Burnt gas from three fire tubes has to be gathered behind a fryer's tank and led up by its own lift, about 4 Pa, at an estimated 13.5 g/s and 1,100 K. From the tank's rear face and a line 22.5 mm under the tubes, the mouths end 3 mm back, up to 155.5 mm high and 109.5 mm either side of the middle; M5 studs stand 152 mm either side, 25 and 140 mm up, on a face 324 mm wide. A brace reaches 46 mm back at 377 to 403 mm up, and the cabinet's rear cover is 132.5 mm back. A separate front sheet, 1 mm thick, will slope from the tank at 170 mm up to 54 mm back at 224 mm, then rise to the outlet at 581 mm; the walls may reach 580 °C, on 2,000 fryers a year.

The depth of the upright duct is the main choice. I put its back 106 mm from the tank, which leaves 26.5 mm of air to the rear cover. With the front sheet in place the way is 286 × 50 mm, or 14,300 mm². At 0.32 kg/m³ the gas moves at about 3 m/s, and its velocity head is 1.4 Pa of the 4 Pa. Half the depth would take four times that, more than there is.

The body is one sheet of stainless 430, 1.0 mm thick, which bears 580 °C without a coating. Laser-cut and folded, it forms both sides, the back and a floor. At the bottom it opens to the tank in a mouth 170 mm high that takes in all three tubes.

Ears 18 mm wide beside the mouth lie flat on the tank, with 8 mm holes over the studs. Above the mouth the sides are cut back along the front sheet's slope, so that this sheet can be welded on.

CAD program (FreeCAD, mm):

```python
"""Flue. About the foot of its mouth, on the tank's back."""

import FreeCAD as App
import Part
from FreeCAD import Vector

T = 1
STUD_HOLE = 8
WELL_X = 178
LEDGE = 16
FLUE_X = 144
FLUE_FRONT = 54
FLUE_BACK = 106
FLUE_H = 581
FLUE_MOUTH, FLUE_STUD_X, FLUE_STUDS = 170, 152, (25, 140)

ear, knee = WELL_X - LEDGE, FLUE_MOUTH + FLUE_FRONT


def bent_face(runs, centres):
    """Face within straight runs, joined by quarter bends about the centres."""
    edges = []
    for i, run in enumerate(runs):
        edges += Part.makePolygon(run).Edges
        if i < len(centres):
            start, end, centre = run[-1], runs[i + 1][0], centres[i]
            out = (start - centre) + (end - centre)
            out.normalize()
            middle = centre + out * (start - centre).Length
            edges.append(Part.Arc(start, middle, end).toShape())
    return Part.Face(Part.Wire(edges))


# Back, sides and ears: half the bent sheet, mirrored
z = 2 * T
back_bend = Vector(FLUE_X - 2 * T, FLUE_BACK - 2 * T, z)
ear_bend = Vector(FLUE_X + T, 2 * T, z)
half = bent_face(
    [
        [Vector(0, FLUE_BACK, z), Vector(FLUE_X - 2 * T, FLUE_BACK, z)],
        [Vector(FLUE_X, FLUE_BACK - 2 * T, z), Vector(FLUE_X, 2 * T, z)],
        [Vector(FLUE_X + T, T, z), Vector(ear, T, z), Vector(ear, 0, z), Vector(FLUE_X + T, 0, z)],
        [Vector(FLUE_X - T, 2 * T, z), Vector(FLUE_X - T, FLUE_BACK - 2 * T, z)],
        [Vector(FLUE_X - 2 * T, FLUE_BACK - T, z), Vector(0, FLUE_BACK - T, z), Vector(0, FLUE_BACK, z)],
    ],
    [back_bend, ear_bend, ear_bend, back_bend],
).extrude(Vector(0, 0, FLUE_H - 2 * T))
walls = half.fuse(half.mirror(Vector(0, 0, 0), Vector(1, 0, 0)))

# Floor, bent up into the back
x = -(FLUE_X - 2 * T)
floor_bend = Vector(x, FLUE_BACK - 2 * T, 2 * T)
floor = bent_face(
    [
        [Vector(x, 0, 0), Vector(x, FLUE_BACK - 2 * T, 0)],
        [
            Vector(x, FLUE_BACK, 2 * T),
            Vector(x, FLUE_BACK, FLUE_MOUTH),
            Vector(x, FLUE_BACK - T, FLUE_MOUTH),
            Vector(x, FLUE_BACK - T, 2 * T),
        ],
        [Vector(x, FLUE_BACK - 2 * T, T), Vector(x, 0, T), Vector(x, 0, 0)],
    ],
    [floor_bend, floor_bend],
).extrude(Vector(2 * (FLUE_X - 2 * T), 0, 0))

# The front is cut away above the mouth
edge = [(0, FLUE_MOUTH), (2 * T, FLUE_MOUTH), (2 * T, FLUE_MOUTH + 2 * T), (FLUE_FRONT + 2 * T, knee + 2 * T)]
outline = [*edge, (FLUE_FRONT + 2 * T, FLUE_H), (0, FLUE_H), edge[0]]
trim = Part.Face(Part.makePolygon([Vector(-ear, y, z) for y, z in outline])).extrude(Vector(2 * ear, 0, 0))

studs = [
    Part.makeCylinder(STUD_HOLE / 2, 6, Vector(s * FLUE_STUD_X, -3, z), Vector(0, 1, 0))
    for s in (-1, 1)
    for z in FLUE_STUDS
]

result = walls.fuse(floor).cut(trim).cut(studs).removeSplitter()
Part.show(result)
```
